A slide's table must interrupt two slot-type light sensors at the ends of its travel. The datum is the line through two M3 threads, 42 mm apart, in the table's side. The sensors' slots are 5 mm wide and centred 9.2 mm out from that side; they open upward 24.5 mm below the line and end 33.5 mm below it. The machine's body stands 2.5 mm proud of the table's side from 12.5 mm below the line downward. Midway between the threads, 2.5 mm below the line, a grease nipple must stay open to a grease gun. Once tripped, a sensor has to stay dark for the next 9 mm of travel. 500 are made yearly.

It is a bracket that steps out past the body and then drops into the slots. One blank with two bends does that, laser-cut from 1.2 mm S355; at 500 a year no press tool is worth making.

The step puts the sheet in the middle of the 5 mm slot, with 1.9 mm free on each side. The tip reaches 6.5 mm into the slot and stops 2.5 mm above its floor.

Only a tongue 12 mm wide goes down there. That covers the 9 mm of travel after the trip with 3 mm over. Two arms, each 10 mm wide, carry the screws, and a bar 8 mm high joins them below. The window between the arms is 32 mm wide, so the grease gun reaches the nipple with the flag in place. Inside bend radii are 1.9 mm.

CAD program (build123d, mm):

```python
"""Flag. Its origin lies on the table's side, between its screws."""

from build123d import *

BODY_W = 85
SIDE_Y = BODY_W / 2
CLEAR = {3: 3.4, 4: 4.5, 5: 5.5, 6: 6.6}
TABLE_W = 80
SENSOR_W = 13.4
BEAM_Y = SIDE_Y + SENSOR_W / 2
FLAG_T = 1.21
FLAG_BEND_R = 1.9
FLAG_L = 52
FLAG_ARM = 10
FLAG_TONGUE = 12
FLAG_TOP, FLAG_SCREW_Z, FLAG_SHELF_Z, FLAG_BAR_Z, FLAG_TIP_Z = 99, 94.5, 85, (73, 81), 63.5
FLAG_SCREW_X = (FLAG_L - FLAG_ARM) / 2
CUT = Mode.SUBTRACT
BOTH = (-1, 1)
FLAG_STEP = BEAM_Y - TABLE_W / 2 - FLAG_T / 2

top, shelf, tip = (z - FLAG_SCREW_Z for z in (FLAG_TOP, FLAG_SHELF_Z, FLAG_TIP_Z))
bar_low, bar_high = (z - FLAG_SCREW_Z for z in FLAG_BAR_Z)
inner, outer = (0, shelf - FLAG_T), (-FLAG_STEP - FLAG_T, shelf)
with BuildPart() as flag:
    with BuildSketch(Plane.YZ) as side:
        Polygon((0, top), (-FLAG_T, top), (-FLAG_T, shelf), outer, (outer[0], tip), (-FLAG_STEP, tip), (-FLAG_STEP, inner[1]), inner, align=None)
        for corner, r in ((inner, FLAG_BEND_R + FLAG_T), (outer, FLAG_BEND_R + FLAG_T), ((-FLAG_T, shelf), FLAG_BEND_R), ((-FLAG_STEP, inner[1]), FLAG_BEND_R)):
            fillet(side.vertices().sort_by_distance(corner)[0], r)
    extrude(amount=FLAG_L / 2, both=True)
    with BuildSketch(Plane.XZ):
        with Locations((0, bar_high)):
            Rectangle(FLAG_L - 2 * FLAG_ARM, top - bar_high, align=(Align.CENTER, Align.MIN))
        with Locations(*[(s * (FLAG_L + FLAG_TONGUE) / 4, tip) for s in BOTH]):
            Rectangle((FLAG_L - FLAG_TONGUE) / 2, bar_low - tip, align=(Align.CENTER, Align.MIN))
        with Locations(*[(s * FLAG_SCREW_X, 0) for s in BOTH]):
            Circle(CLEAR[3] / 2)
    extrude(amount=FLAG_STEP + FLAG_T, mode=CUT)

result = flag.part
```
